Please design the long wall of a desktop mill's base box. It closes the box and carries a guide rail for the moving gantry.

Datum: the wall's centre. The box is 304 long and 76 high outside. Its top, bottom and end panels are 6 thick and meet this wall at its four edges, flush outside. The rail lies along the outer face at mid-height: 304 long, 15 wide, with eight M3 screws at 40 pitch, the first at x = -141. Their nuts sit inside on 9 mm washers.

The gantry's cross members pass through the wall as prongs 12 high, centred 19 above and below the middle. As a group they are 56 long and must travel at least 200. The wall also stops them: 165 N, shared by two prongs 6 thick. Dry, dusty room; 100 a year.

The wall is a flat panel with long openings and many small edge details, so it is laser-cut from 6 mm MDF, with no tooling but a jig for drilling the rail holes.

Two slots, 279 x 13, pass the prongs with 0.5 mm above and below. They give 279 - 56 = 223 mm of travel and leave 12.5 mm of wall at each end, or 6.5 mm behind the corner notches. The slot ends are the stops: 165 N on two prong faces of 12 x 6 is 1.1 MPa.

Between the slots a strip 25 mm high remains, which backs the 15 mm rail and its 9 mm washers. The rail holes are 3.2 mm, so eight M3 screws keep the rail close to its line.

Fingers 12.6 mm wide along the top and bottom, and two notches at each end, lock into the neighbouring panels. Each finger has 0.1 mm of play a side for glue.

CAD program (CadQuery, mm):

```python
"""Side wall, lying flat: x runs along it and y up it. The origin is the centre of one face, and either face can be the outer one."""

import cadquery as cq

T = 6                       # MDF; set it to the measured sheet before cutting
PLAY = 0.1                  # each finger has this much room on either side in its notch
RAIL_BOLT_HOLE = 3.2        # drilled in one jig; the row of screws holds a rail within 0.35 of its line
BASE, BASE_H = 304, 76
HALF = BASE / 2
SIDE_FINGERS = 24
CORNER_FINGERS = 5
Y_LEVEL = BASE_H / 2        # the rail's height above the wall's lower edge
SLOT_L, SLOT_H, SLOT_PITCH = 279, 13, 38
RAIL_PITCH = 40
RAIL_HOLES = 8
Y_FIRST_HOLE = -141


def fingers(start, end, count, first):
    """Middles of every second one of count equal fingers, and their common width."""
    width = (end - start) / count
    return [start + (k + 0.5) * width for k in range(first, count, 2)], width


RAIL_STATIONS = [Y_FIRST_HOLE + k * RAIL_PITCH for k in range(RAIL_HOLES)]

side_middles, side_width = fingers(-HALF, HALF, SIDE_FINGERS, 0)
corner_middles, corner_width = fingers(T - Y_LEVEL, Y_LEVEL - T, CORNER_FINGERS, 1)

wall = (
    cq.Workplane("XY")
    .rect(BASE, BASE_H)
    .extrude(T)
    .pushPoints([(u, v) for u in side_middles for v in (T / 2 - Y_LEVEL, Y_LEVEL - T / 2)])
    .rect(side_width + PLAY, T)
    .cutThruAll()
    .pushPoints([(u, v) for v in corner_middles for u in (-HALF + T / 2, HALF - T / 2)])
    .rect(T, corner_width + PLAY)
    .cutThruAll()
    .pushPoints([(0, -SLOT_PITCH / 2), (0, SLOT_PITCH / 2)])
    .rect(SLOT_L, SLOT_H)
    .cutThruAll()
    .pushPoints([(s, 0) for s in RAIL_STATIONS])
    .circle(RAIL_BOLT_HOLE / 2)
    .cutThruAll()
)

result = wall
```
